The chassis of a 350 g brick-built robot has a central deck and, toward each end, two cross walls. Two parallel rails under each half tie these together; we need 80,000 rails a year.

Distances run from the rail's inner end, at the robot's middle:
- The deck covers 0 to 24 mm, the walls 32 to 40 and 88 to 96 mm. All have undersides that take studs 4.8 mm across and 1.7 mm high, on an 8 mm grid, two abreast.
- Other plates with the same studs press on from below along the whole length, with joints between them at 24 and 88 mm.
- The course is 3.2 mm high.
- Room is 96 x 16 mm; another rail abuts at 0.
- Above the course, a gear wheel turns between 24 and 32 mm, and the legs' cranks and rods between 40 and 88 mm. The wheel comes within 2.3 mm of the course, the rods within 3.3 mm.
- If the robot is picked up by one end, each rail bends with about 70 N mm at 24 mm, where nothing doubles it.
- Assembly is by hand.

One unbroken piece has to reach from the deck to the far wall, because the pieces above and below both end at 24 mm. So I make a single plate of 2 x 12 studs, 95.8 x 15.8 mm, moulded in ABS in a two-part tool.

It has a 1.2 mm roof and 1.5 mm side walls round a 2 mm deep hollow. This channel has a section modulus of about 7.3 mm³, so picking the robot up gives 70 / 7.3 = 10 MPa, a quarter of what ABS bears.

Tubes 6.5 mm across stand between each four stud positions. With the walls they press 0.015 mm into the studs of the plates below. The tubes' 4.7 mm bores keep their walls thin, which limits sink marks in the roof. All 24 studs are there, though deck and walls use only ten; the tool is simple either way. The other 14 clear the wheel and the rods, but a second plate as wide, 3.2 mm high without its studs, would jam the wheel and all but touch the rods. So owners can build across the rail there only with the legs off.

The part in CadQuery (millimetres):

```python
"""Upper rail. x runs along it from its middle, so the brief's 0 is at x = -48; z = 0 is its underside."""

import math
import cadquery as cq

PITCH = 8
PLAY = 0.2  # every element is this much under the grid
PLATE_H = 3.2
STUD_D = 4.8
STUD_H = 1.7
CLUTCH = 0.015  # walls and tubes press this far into a stud, about 3 N a stud; brick tools hold 0.005
ROOF = 1.2
TUBE_BORE = 4.7
DRAFT = 0.5
LEAD_IN = 0.3


def span(modules):
    return modules * PITCH - PLAY


def stud_room(nx, ny, depth):
    """The hollow under an element, whose walls and tubes grip the studs below."""
    reach = STUD_D / 2 - CLUTCH
    outer = PITCH / math.sqrt(2) - reach
    tubes = (
        cq.Workplane("XY")
        .rarray(PITCH, PITCH, nx - 1, ny - 1)
        .circle(outer)
        .circle(TUBE_BORE / 2)
        .extrude(depth)
    )
    return (
        cq.Workplane("XY")
        .rect((nx - 1) * PITCH + 2 * reach, (ny - 1) * PITCH + 2 * reach)
        .extrude(depth)
        .cut(tubes)
    )


nx = 12
ny = 2
height = PLATE_H

result = (
    cq.Workplane("XY")
    .rect(span(nx), span(ny))
    .extrude(height, taper=DRAFT)
    .faces(">Z")
    .workplane(origin=(0, 0, height))
    .rarray(PITCH, PITCH, nx, ny)
    .circle(STUD_D / 2)
    .extrude(STUD_H)
    .faces(">Z")
    .edges()
    .chamfer(LEAD_IN)
    .cut(stud_room(nx, ny, height - ROOF))
)
```
